A robot's tool hose needs a firm start for its arch over the wrist. The place to fix it is the top of an existing cable clamp on the forearm, 140 mm long and 40 mm wide, whose two M8 screws stand 122 mm apart along the forearm. From the middle of that top, the hose clamp's seat is to lie 156 mm forward, 27 mm toward the far side and 35 mm up. The hose leaves it forward, 15° toward the near side and rising at 30°. The hose clamp has a foot of 78 × 32 mm and two M8 screws 60 mm apart across the hose, which it holds 29 mm above the seat. Allow for 200 N of pull in any direction, endless flexing and coolant mist; 1,000 a year.

Using the cable clamp's own two screws saves any new thread in the forearm, so the holder's foot simply lies on that clamp. The foot takes 8 mm of their length, so they are M8 × 100 here instead of M8 × 90; under the 76 mm high clamp that leaves 16 mm in the thread.

The hose needs two angles at once. I cut the 15° into the flat outline as a slanted tongue, and leave only the 30° rise to the press brake: one bend instead of two. The tongue is 82 mm wide, enough for the 78 mm foot of the hose clamp.

Sheet of 4 mm would be strong enough, but the hose tugs at this tongue with every move of the wrist, and a soft start would let the arch swing. With 8 mm S235 the tongue is eight times as stiff. A pull of 200 N on the hose, 92 mm from the cable clamp's edge, strains the plate most where the tongue runs into the foot, as the neck there is only 61 mm wide: 18,400 / (61 × 8² / 6) = 28 N/mm², low enough for endless cycles. The bend's inside radius is 12 mm, and the part is powder coated.

CAD program (build123d, mm):

```python
"""Arm hose holder."""

import math
from collections import namedtuple
from build123d import *

CLEAR = {3: 3.4, 4: 4.5, 5: 5.5, 6: 6.6, 8: 9, 10: 11, 12: 13.5, 16: 17.5, 20: 22, 24: 25}
GUARD_T = 8
GUARD_BEND = 1.5
CLAMP_L = 140
CLAMP_W = 40
CLAMP_SPAN = 122


def polar(r, angle, about=(0, 0)):
    return about[0] + r * math.cos(math.radians(angle)), about[1] + r * math.sin(math.radians(angle))


def grid(us, vs):
    return [(u, v) for u in us for v in vs]


def outline(points):
    """A face with straight sides; a third number rounds that corner, or chamfers it if negative."""
    corners = []
    for before, p, after in zip(points[-1:] + points, points, points[1:] + points):
        at = Vector(p[:2])
        corners += [at - (Vector(q[:2]) - at).normalized() * p[2] for q in (before, after)] if p[2:] and p[2] < 0 else [at]
    face = Face(Wire.make_polygon(corners))
    for p in points:
        if p[2:] and p[2] > 0:
            face = face.fillet_2d(p[2], [face.vertices().sort_by_distance((*p[:2], 0))[0]])
    return face


def oblong(w, h, r=0, at=(0, 0)):
    return outline([(at[0] + i * w / 2, at[1] + j * h / 2, *([r] if r else [])) for i, j in ((-1, -1), (1, -1), (1, 1), (-1, 1))])


def disc(d, at=(0, 0)):
    return Pos(*at) * Face(Wire.make_circle(d / 2))


def pad(face, z0, z1, places=(Location(),), mode=Mode.ADD, draft=0):
    """Extrudes a face from z0 to z1 at each place."""
    face = Pos(0, 0, z0) * (face if face.normal_at().Z * (z1 - z0) > 0 else -face)
    way = Vector(0, 0, z1 - z0)
    solid = Solid.extrude_taper(face, way, draft) if draft else Solid.extrude(face, way)
    add([place * solid for place in places], mode=mode)


CLAMP_HOLES = grid((-CLAMP_SPAN / 2, CLAMP_SPAN / 2), (0,))
Sheet = namedtuple("Sheet", "flat t bends radius", defaults=(1,))  # a bend is (start, end, angle); its flange lies on the left and folds up, or down if negative; radius: inside, in thicknesses


def bend_k(radius):
    return 0.38 if radius <= 1 else 0.43 if radius <= 3 else 0.5


def allowance(t, angle=90, radius=1):
    return math.radians(abs(angle)) * t * (radius + bend_k(radius))


def pierced(face, *holes):
    return (face - [disc(d, at) for d, points in holes for at in points]).face()


Crease = namedtuple("Crease", "line length width angle lift move")  # lift: of the bend's axis over the flat; move: folds what lies beyond it


def creases(sheet):
    for a, b, angle in sheet.bends:
        line, width = Plane(Vector(a), Vector(b) - Vector(a), (0, 0, 1)).location, allowance(sheet.t, angle, sheet.radius)
        lift = sheet.t * (sheet.radius + 1 if angle > 0 else -sheet.radius)
        yield Crease(line, math.dist(a, b), width, angle, lift, line * Pos(0, -width / 2, lift) * Rot(angle, 0, 0) * Pos(0, -width / 2, -lift) * line.inverse())


def fold(sheet):
    flat, t, bends = sheet.flat, sheet.t, list(creases(sheet))
    faces = (flat - [bend.line * oblong(bend.length, bend.width, at=(bend.length / 2, 0)) for bend in bends]).faces() if bends else [flat]
    places = [Location() for _ in faces]
    for line, length, width, angle, lift, move in bends:
        parent, child = (next(k for k, face in enumerate(faces) if face.is_inside((line * Pos(length / 2, side * (width / 2 + 0.1))).position)) for side in (-1, 1))
        zone = Solid.revolve(Plane.XZ * oblong(length, t, at=(length / 2, t / 2 - lift)), abs(angle), Axis((0, 0, 0), (angle, 0, 0)))
        add(places[parent] * line * Pos(0, -width / 2, lift) * zone)
        places[child] = places[parent] * move
    for face, place in zip(faces, places):
        pad(face, 0, t, [place])


HOSE_CLAMP_HOLES = grid((0,), (-30, 30))
Perch = namedtuple("Perch", "at turn")
PERCH_W = 82
ARM_HOLDER_RISE = 30
ARM_PERCH = Perch((-165, 25), 195)


def perch_holes(perch):
    return [polar(v, perch.turn + 90, perch.at) for _, v in HOSE_CLAMP_HOLES]


def arm_holder_sheet():
    """Lies on the forearm's twin clamp; its tongue sends the hose up into its arch."""
    def tongue(along, side):
        return polar(side * PERCH_W / 2, ARM_PERCH.turn + 90, polar(along, ARM_PERCH.turn, ARM_PERCH.at))

    end, edge = CLAMP_L / 2 + 6, CLAMP_W / 2
    flat = outline([(end, -edge, 6), (end, edge, 6), (0, edge, 30), (*tongue(-100, -1), 15), (*tongue(20, -1), 8), (*tongue(20, 1), 8), (*tongue(-85, 1), 4), (-end, -edge, 6)])
    return Sheet(pierced(flat, (CLEAR[8], CLAMP_HOLES + perch_holes(ARM_PERCH))), GUARD_T, [(tongue(-55, 1), tongue(-55, -1), ARM_HOLDER_RISE)], GUARD_BEND)


sheet = arm_holder_sheet()

with BuildPart() as part:
    fold(sheet)

result = part.part
```
